- Two of these plates, one on each side, join a lifting ram to the tail of a pivoted clamp beak. 6,000 a year.
- Datum: the beak's pivot; x rearward, y up, with the beak in its drawn position.
- Beak tail: 15 mm plate with 10.5 mm holes at (60, -19) and (122, -26).
- Ram: carries a hardened 10 mm pin that moves straight up and down, 90 mm behind the pivot. In the drawn position it is at (90, -40). As the beak turns from 8 degrees open to 24 degrees shut, the pin's distance from the pivot changes from 106 to 90 mm.
- The pin pushes up with 1.7 kN on one plate, 2.5 kN in overload.
- The lugs at the pivot reach 21 mm behind it.
- Dirt and rain; no regular greasing.

The pin's distance from the pivot changes by 16 mm, so a round hole would jam. The plate has a slot that points at the pivot, with 2.5 mm to spare beyond the pin's travel at each end. It is 10.2 mm wide for the 10 mm pin.

The pin touches the slot's flank along a line. At 1.7 kN over 6 mm of plate, the contact pressure is about 1,440 MPa, and 1,750 in overload. Structural steel starts to flatten near 600, so the plate is 6 mm wear steel of 450 HB, which needs no heat treatment afterwards.

Two 10.5 mm holes take M10 bolts through the beak, one beyond each end of the slot, so that the plate cannot turn. The load pushes upwards, so most of the steel lies above the slot.

The outline and holes are laser-cut. The slot is cut narrow and then milled, which gives the pin a smooth flank.

The part in CadQuery (millimetres):

```python
"""Link plate."""

import math

import cadquery as cq

PIVOT_X, PIVOT_Z = 16, 890
LINK_T, LINK_R, LINK_BOLTS = 6, 8, [(60, -19), (122, -26)]
LINK_HOLE = 10.5  # ISO 273 fine
LINK_OUTLINE = [(45, -22), (65, 2), (114, 2), (137, -26), (113, -55), (84, -55), (62, -47)]
CYL_X, RAM_PIN_Z = 106, 850
ARM = cq.Vector(CYL_X - PIVOT_X, RAM_PIN_Z - PIVOT_Z, 0)
LINK_SLOT_W, LINK_SLOT_SPARE = 10.2, 2.5  # the slot takes up the tail's arc
RAM_SINK = 16  # the ram sinks so much below its drawn position to open the beak
OPEN_ARM = ARM - cq.Vector(0, RAM_SINK, 0)

# reach of the slot's two end centres along the arm
near, far = ARM.x - LINK_SLOT_SPARE, OPEN_ARM.Length + LINK_SLOT_SPARE
slot_middle = ARM.normalized() * ((near + far) / 2)
slot_angle = math.degrees(math.atan2(ARM.y, ARM.x))

result = (
    cq.Workplane("XY")
    .polyline(LINK_OUTLINE)
    .close()
    .extrude(LINK_T)
    .edges("|Z")
    .fillet(LINK_R)
    .faces(">Z")
    .workplane(origin=(0, 0, 0))
    .pushPoints([(slot_middle.x, slot_middle.y)])
    .slot2D(far - near + LINK_SLOT_W, LINK_SLOT_W, slot_angle)
    .cutThruAll()
    .faces(">Z")
    .workplane(origin=(0, 0, 0))
    .pushPoints(LINK_BOLTS)
    .hole(LINK_HOLE)
)
```
